Two work lamps sit under the front tube of a slope mower, behind a panel that also closes the gap there. Coordinates: x from the middle, y to the rear, z above the floor, mm.

1. The tube, 35 in diameter, runs across at y −578, z 478. It turns back with a 90 corner radius to x ±460 and falls 15 degrees rearward.
2. Lamps, 152 × 36 at the face, are centred at x ±278, z 419 and aim 8 degrees down. M6 bolts 93 to each side of each centre hold panel and lamp to brackets, whose front faces lean with the lamps and lie at y −582 at that height.
3. One M6 bolt on each flank, at y −433, z 405, goes into a welded tab with its outer face at x ±458.
4. An exhaust blows forward underneath; its pipe reaches up to z 367.
5. The tube takes the knocks; the panel bears its own weight and engine shake.
6. Rain, hot gas below, scratches. 200 a year.

Hot exhaust below and twigs in front would soon spoil paint, so this is brushed stainless sheet, 2 mm thick. It is one piece, laser-cut, with both ends rolled back through 90 degrees at a 75 mm radius. That keeps it under the tube round the corners, so the tube still meets a branch first, and the curved ends stiffen a long, low panel.

The face leans 8 degrees, so the lamps lie parallel to it and need no wedges. Each window is 162 × 42 mm, which leaves 5 mm at the lamp's ends and 3 mm above and below. Six slots of 15 × 30 mm lie between the windows.

The top edge follows the tube about 4 mm below it, down the slope as well. The lower edge is at z 389, 22 mm above the exhaust pipe. The flank holes are 7.5 mm, since they must meet welded tabs after the front bolts are in.

CAD program (CadQuery, mm):

```python
"""Lamp panel."""

import math
import cadquery as cq


def sin(degrees):
    return math.sin(math.radians(degrees))


def cos(degrees):
    return math.cos(math.radians(degrees))


def tan(degrees):
    return math.tan(math.radians(degrees))


def polar(length, degrees, start=(0, 0)):
    return start[0] + length * cos(degrees), start[1] + length * sin(degrees)


SIDES = (1, -1)  # left, right
CLEAR = {3: 3.4, 4: 4.5, 5: 5.5, 6: 6.6, 8: 9, 10: 11, 12: 13.5, 16: 17}  # ISO 273 clearance holes
TRACK_X = 590
TUBE = 35
RAIL_Z = 381
KINK_Y = -217
RISE = 15
TAB_H = 15
SKIN = 2
PANEL_AT, PANEL_LEAN, PANEL_HALF, PANEL_BEND, PANEL_LOW, PANEL_TAB_Y = (-584, 419), 8, 383, 75, 389, -425
LAMP_X, LAMP_EARS, LAMP_WINDOW, PANEL_SLOTS = 278, 93, (162, 42), (83, 124, 165)


def slope_z(y):
    """Height of the front tube's middle at y, where it slopes."""
    return RAIL_Z + (KINK_Y - y) * tan(RISE)


PANEL_PLANE = cq.Plane(
    origin=(0, *polar(SKIN, PANEL_LEAN, PANEL_AT)),
    xDir=(1, 0, 0),
    normal=(0, -cos(PANEL_LEAN), -sin(PANEL_LEAN)),
)  # the lamp panel's inside
PANEL_SCREW = polar(TUBE / 2 + TAB_H, -90 - RISE, (PANEL_TAB_Y, slope_z(PANEL_TAB_Y)))


def wrap(plane, half, radius, side_view):
    """A sheet on plane whose two ends are rolled back through 90 degrees, trimmed to side_view, a solid along x."""
    core = (
        cq.Workplane(plane)
        .workplane(offset=-500)
        .box(2 * (half + radius), 800, 500, centered=(True, True, False))
        .faces("<Y")
        .edges("<X or >X")
        .fillet(radius)
        .intersect(side_view)
    )
    front = core.faces("<Y").vals()
    ends = core.faces().filter(lambda f: abs(f.Center().x) > half).vals()
    sheet = cq.Workplane()
    for face in front + ends:
        sheet = sheet.union(cq.Workplane(obj=face.thicken(SKIN)))
    return sheet


y, z = PANEL_SCREW
top = lambda y: (y, slope_z(y) - 22)
side_view = (
    cq.Workplane("YZ", origin=(-600, 0, 0))
    .polyline([(-650, PANEL_LOW), (y + 14, PANEL_LOW), top(y + 14), top(-650)])
    .close()
    .extrude(1200)
    .edges("|X and >Y")
    .fillet(11)
)
panel = wrap(PANEL_PLANE, PANEL_HALF, PANEL_BEND, side_view)

windows = (
    cq.Sketch()
    .push([(s * LAMP_X, 0) for s in SIDES])
    .rect(*LAMP_WINDOW)
    .reset()
    .vertices()
    .fillet(6)
    .reset()
)
slots = (
    cq.Sketch()
    .push([(s * x, 0) for s in SIDES for x in PANEL_SLOTS])
    .rect(15, 30)
    .reset()
    .vertices()
    .fillet(3)
    .reset()
)
ears = (
    cq.Workplane(PANEL_PLANE)
    .pushPoints([(s * LAMP_X + e * LAMP_EARS, 0) for s in SIDES for e in SIDES])
    .circle(CLEAR[6] / 2)
    .extrude(2 * SKIN, both=True)
)
screw = cq.Workplane("YZ", origin=(-TRACK_X, y, z)).circle(7.5 / 2).extrude(2 * TRACK_X)

panel = (
    panel.cut(cq.Workplane(PANEL_PLANE).placeSketch(windows).extrude(2 * SKIN, both=True))
    .cut(cq.Workplane(PANEL_PLANE).placeSketch(slots).extrude(2 * SKIN, both=True))
    .cut(ears)
    .cut(screw)
)

result = panel
```
